A sheet-metal hood stands on a machine's steel table and houses a moving carriage below and the controls above. This part is its rear corner leg. Heights are from the table top.

- It stands on the table, and the hood's top sheet lies over it at 433.
- Two steel rear rails, 50 deep, meet its inner side. They lie between the legs, whose inner faces are 1100 apart. The hood is 1200 wide.
- Two removable covers of 1.5 sheet lie flat across legs and rails at the back. Their 5.5 holes are 25 in from the hood's side, at 30 and 170 for the lower cover, and 225 and 400 for the upper.
- The covers come off for service, so their threads must last.
- The covers have no earth wires. Their screws earth them to the leg, and the upper one closes a box with mains parts.
- Allow 500 N downward on each leg.
- Make 240 a year.

Covers that lie flat need a leg whose back is level with the rails. I use S235 tube, 50 x 50 x 2.5 and 433 long, sawn square and welded into the hood.

The rear face has four 7 holes on its centre line, at 30, 170, 225 and 400 from the foot. They take M5 rivet nuts, because a thread in the 2.5 wall would have only three turns and would soon wear out under covers that are often removed. The nuts reach 10.5 deep, well short of the far wall.

The weakest section runs through one of these holes and has about 446 mm². At 500 N that is 1.1 MPa.

The foot stays open, as it only stands on the table. Air heated in welding leaves there and through the holes, so no vent is drilled. Powder coating follows after welding. The four holes and a 12 circle round each are masked for it, and the nuts are set afterwards on bare steel, so that the screws earth the covers.

The model, in CadQuery:

```python
"""Hood rear leg."""

import cadquery as cq

RIVET_HOLE = {4: 6, 5: 7}
TABLE_Z = 800
TUBE = 50
HOOD_Z = 1235
HOOD_TOP_T = 2
BOX_COVER_ZS = (1025, 1200)
BAY_COVER_ZS = (830, 970)


def rounded(width, depth, height, radius):
    """A block with round upright corners."""
    return cq.Workplane("XY").rect(width, depth).extrude(height).edges("|Z").fillet(radius)


def tube(width, depth, height, wall=2.5):
    """Rectangular steel tube along z."""
    outside = rounded(width, depth, height, 4)
    return outside.cut(rounded(width - 2 * wall, depth - 2 * wall, height, 4 - wall))


leg = tube(TUBE, TUBE, HOOD_Z - HOOD_TOP_T - TABLE_Z)
rivet_holes = (
    cq.Workplane("XZ", origin=(0, TUBE / 2, 0))
    .pushPoints([(0, z - TABLE_Z) for z in BOX_COVER_ZS + BAY_COVER_ZS])
    .circle(RIVET_HOLE[5] / 2)
    .extrude(4)
)

result = leg.cut(rivet_holes)
```
